When no car is charging, the plug parks in the side of the wall charger. This part receives it. Datum: centre of the nose's shoulder when parked; depth runs into the case, height up.

- Nose: 33.5 mm long, 43.45 mm across at its tip and 44.0 at the shoulder; a key 5.7 mm wide reaches 24.7 mm below the axis. The flange behind the shoulder stops it.
- Latch arm: 11 mm wide, rising to height 39.7.
- Catch, a separate piece: 14 mm wide, underside at height 23.2, back at depth 35, one 2.9 mm screw at height 34.
- Case wall: 3 mm thick, inner face at depth 8, leaning 1.5°; holes for 3.5 × 13 mm tapping screws at ±21 mm across, heights -28 and 38. A 3 mm sponge between needs about a third squeeze.
- Load: 100 N at the grip, 115 mm outside the shoulder, outward, downward or away from the wall.
- The plug should hang nearly level. Rain must not enter the case (IP55).
- 20,000 a year.

The plug arrives wet, so the holster is a cup closed toward the case. Its keyway slopes outward and drains it.

The bore is 44 mm at the floor and opens to 44.7 mm by draft. With 0.6 to 0.7 mm of play on the nose, the plug droops only about 1°. The mouth flares to 48 mm to lead the nose in. The keyway flares at 25°, which leaves 1 mm of wall at the lip, at the cup's two rounded lower corners. The bore's 35° would leave under 0.1 mm there.

Above the bore runs a tunnel for the latch arm, 14.6 mm wide at its floor. Ledges 2.3 mm wide on each side carry the catch. Moulded in one with the cup, its tooth would be an undercut.

The 60 × 88 mm flange lies inside the wall, so an outward pull presses it home. A pull away from the wall tips it: 100 × 123 / 42 = 293 N, shared by two screws. Stops 2 mm high at the screws set the sponge's squeeze.

Injection moulded flame-retardant polycarbonate, about 3 mm thick, gives the tough, closed cup.

CAD program (build123d, mm):

```python
"""Holster. Origin at the brief's datum, y up; z points out of the case, so depths are negative."""

from math import radians, tan
from build123d import *

WALL = 3
TUB_DRAFT = 1.5
SHELL = 2.5
CATCH_LOW = 23.2
CATCH_SCREW = 34
HOLSTER_BORE, FLARE = 44, 3  # closer than a car's inlet, so that the plug hangs level
DEPTH = 35
TUNNEL_W = 15
TUNNEL_TOP = 40.5
SQUEEZED = 2
HOLSTER_SCREWS = [(x, y) for x in (-21, 21) for y in (-28, 38)]
SEAT = Pos(0, 0, -8) * Rot(0, TUB_DRAFT, 0)  # the inside of the tub's wall, seen from the holster
CUT = Mode.SUBTRACT
ON = (Align.CENTER, Align.CENTER, Align.MIN)


def level(z):
    return Plane.XY.offset(z)


def pegs(spots, d, tip, root, mode=Mode.ADD, draft=0.6, on=Plane.XY):
    """Drafted bosses or cored holes: d across at the tip, wider toward the root."""
    radii = (d / 2 + abs(tip - root) * tan(radians(draft)), d / 2)
    with Locations(*[on.location * Pos(x, y, min(tip, root)) for x, y in spots]):
        Cone(*(radii if root < tip else radii[::-1]), abs(tip - root), align=ON, mode=mode)


def pads(spots, length, width, tip, root, mode=Mode.ADD, draft=0.7, on=Plane.XY):
    """Drafted ribs, lugs or pockets: length by width at the tip, wider toward the root."""
    more = 2 * abs(tip - root) * tan(radians(draft))
    pad = Solid.make_loft([Wire.make_rect(length + m, width + m, level(z)) for m, z in ((more, root), (0, tip))], ruled=True)
    add([on.location * Pos(x, y) * pad for x, y in spots], mode=mode)


def drafted(face, amount, angle, mode=Mode.ADD):
    """Extrudes a face, its sides leaning in by angle."""
    base = Plane(face.center(), z_dir=face.normal_at() * amount)
    prism = Solid.extrude(face, face.normal_at() * amount)
    add(prism.draft([f for f in prism.faces() if abs(f.normal_at().dot(base.z_dir)) < 0.5], base, angle), mode=mode)


def holster_mouth(grow):
    """Outline around bore, keyway and latch tunnel, moved out by grow: the cup's outside."""
    with BuildSketch() as sketch:
        Circle(22.55 + grow)
        for width, reach in ((TUNNEL_W, TUNNEL_TOP), (7, -25.8)):
            with Locations((0, reach / 2)):
                RectangleRounded(width + 2 * grow, abs(reach) + 2 * grow, 0.5 + grow)
    return sketch.sketch.face()


def holster_flange(grow=0):
    with BuildSketch() as sketch, Locations((0, 6)):
        RectangleRounded(60 + 2 * grow, 88 + 2 * grow, 8)
    return sketch.sketch.face()


seat, widest = Plane(SEAT), -11
with BuildPart() as holster:
    for end in (0, -DEPTH - SHELL):
        drafted(level(widest) * holster_mouth(SHELL + 0.2), end - widest, 0.7)
    drafted(seat.offset(-SQUEEZED) * holster_flange(), -WALL, 2.5)
    spots = [tuple((SEAT * Pos(p)).position)[:2] for p in HOLSTER_SCREWS]
    pegs(HOLSTER_SCREWS, 7, 0, -2, draft=3, on=seat)  # stops that limit the gasket's squeeze
    pegs(spots, 7, -21, widest)
    pegs(spots, 2.65, -19.2, -6, CUT)
    pegs([(0, CATCH_SCREW)], 6.5, -DEPTH - 12, -DEPTH - 1)
    pegs([(0, CATCH_SCREW)], 2.2, -DEPTH - 10.3, -DEPTH + 1, CUT)
    pegs([(0, 0)], HOLSTER_BORE, -DEPTH, 0, CUT)
    pegs([(0, 0)], HOLSTER_BORE, -FLARE, 0, CUT, 35)
    pads([(0, (CATCH_LOW + TUNNEL_TOP) / 2)], TUNNEL_W - 0.4, TUNNEL_TOP - CATCH_LOW, -DEPTH, 0, CUT, 0.55)
    pads([(0, 21)], 10, 8, -DEPTH, 0, CUT, 0.55)
    pads([(0, -22)], 6.4, 7, -DEPTH, 0, CUT, 0.8)  # keyway, which drains outward
    pads([(0, -22)], 6.4, 6.4, -FLARE, 0, CUT, 25)  # less than the bore's 35, to keep 1 mm of lip at the cup's lower corners

result = holster.part
```
